Please design the body that holds a track roller's turning shaft under a side beam. All sizes are from the centre of the shaft.

Two sealed bearings, 62 outside and 16 wide, have their inner faces 26 either side of the middle. Each is pressed in from its end and needs a stop there: a 62 x 2 circlip in a groove 65 x 2.15. Outside each bearing a mud seal, also 62, goes in 11 deep until its 68 flange meets the end face, 55 from the middle.

Above is a flat pad, 140 along the track and 60 across, 50 from the axis, with two M12 threads 112 apart. Track horns pass 50 below the axis. The wheels' rims start 44 from the middle, outside a radius of 73.

Load is 11.8 kN upward, or 2.4 kN sideways at 80 below the axis. Mud, shocks; 5,400 a year.

A hub hanging from a bolted foot is a natural casting, and 5,400 a year pay for a pattern. I choose ductile iron for the shocks, sand cast with a cored hub and parted at mid-width.

The boss is 80 across at the middle, which leaves 10 above the horns. Draft of 1.5 degrees brings it to 77 at the ends, so the seal's flange is still fully backed and the wall behind a circlip groove is nearly 7. The bore runs straight through at 61.97 with two grooves, so there are no shoulders to cut.

The foot covers the pad and is 17 thick at the bolts. Side force acts 130 below it: 2.4 kN x 130 = 312 N m, over about 29 of half width, pulls with some 11 kN, well below what two M12 bolts clamp. The lathe bores the hub and faces its ends; the foot and bolt seats are milled.

The model, in build123d:

```python
"""Roller housing."""

import math
from build123d import *

AXIS_Z = 270
WHEEL_D = 160
DRAFT, STOCK, LEAD_IN = 1.5, 3, 1  # of the sand castings; the usual chamfer
PATH_H = -18
LUG_H = 48
SINK = 1  # the rollers press this far into the rubber
BEAM_H = 120
PAD_L, PAD_W, PAD_T, FOOT_BOLT = 140, 60, 15, 56
BOLT_HOLE = 13.5
BEARING = (30, 62, 16)  # 6206-2RS; clearance C4, since both rings are pressed
CLIP_GROOVE = 65
CLIP_SLOT = 2.15
COLLAR_Z = 26
BOSS_Z = 55
BORE_PRESS = 0.03
BOSS_R, NECK_W, FOOT_T, FOOT_STEP, CAST_R = 40, 64, 17, 41, 6
ROLLER_Z = LUG_H - PATH_H + WHEEL_D / 2 - SINK
BEAM_BOTTOM = AXIS_Z - BEAM_H / 2
FOOT_H = BEAM_BOTTOM - PAD_T - ROLLER_Z
CLIP_Z = COLLAR_Z - CLIP_SLOT  # inner walls of the circlips' grooves
UP = (Align.CENTER, Align.CENTER, Align.MIN)
SIDES = (-1, 1)


def mirrored(half):
    """A closed outline from its right half."""
    return [*half, *[(-a, *rest) for a, *rest in reversed(half) if a]]


def both_ends(half):
    """A closed half section (r, z) from the part of it above z = 0."""
    return [*half, *[(r, -z, *rest) for r, z, *rest in reversed(half) if z]]


def outline(points, plane=Plane.XY):
    """A closed outline; a third number rounds that corner."""
    with BuildSketch(plane) as sketch:
        Polygon(*[p[:2] for p in points], align=None)
        for a, b, radius in [p for p in points if len(p) > 2]:
            fillet(sketch.vertices().sort_by_distance((a, b))[0], radius)
    return sketch.sketch


def rise(length, degrees=DRAFT):
    return length * math.tan(math.radians(degrees))


HUB_R = (BEARING[1] - BORE_PRESS) / 2
HUB_BORE = [(HUB_R + LEAD_IN / 3, BOSS_Z), (HUB_R, BOSS_Z - LEAD_IN), (HUB_R, COLLAR_Z), (CLIP_GROOVE / 2, COLLAR_Z), (CLIP_GROOVE / 2, CLIP_Z), (HUB_R, CLIP_Z)]


def hub_cut():
    """All that the lathe takes from a hub: both end faces and the bore."""
    return outline(both_ends([(0, BOSS_Z + 2 * STOCK), (BOSS_R + STOCK, BOSS_Z + 2 * STOCK), (BOSS_R + STOCK, BOSS_Z), *HUB_BORE][::-1]), Plane.XZ)


def roller_housing_casting():
    """Parted at the middle of the boss; y points up, to the foot."""
    top, under = FOOT_H + STOCK, FOOT_H - FOOT_T - STOCK + 0.5
    with BuildPart() as casting:
        extrude(outline(mirrored([(NECK_W / 2, BOSS_R / 4), (NECK_W / 2, under, CAST_R), (PAD_L / 2, under, CAST_R / 2), (PAD_L / 2, top)])), amount=PAD_W / 2, taper=DRAFT)
        Cone(BOSS_R, BOSS_R - rise(BOSS_Z + STOCK), BOSS_Z + STOCK, align=UP)
        fillet([edge for edge in casting.edges(Select.NEW) if edge.center().Z > 1], CAST_R / 2)
        mirror(about=Plane.XY)
    return casting.part


with BuildPart() as housing:
    add(roller_housing_casting())
    revolve(hub_cut(), Axis.Z, mode=Mode.SUBTRACT)
    split(bisect_by=Plane.ZX.offset(FOOT_H), keep=Keep.BOTTOM)
    with Locations(*[(side * (FOOT_STEP + PAD_L / 4), FOOT_H - FOOT_T - STOCK) for side in SIDES]):
        Box(PAD_L / 2, 2 * STOCK, 2 * PAD_W, mode=Mode.SUBTRACT)  # seats of the bolts
    with Locations(*[Plane((side * FOOT_BOLT, FOOT_H, 0), z_dir=(0, 1, 0)) for side in SIDES]):
        Hole(BOLT_HOLE / 2, 2 * FOOT_T)

result = housing.part
```
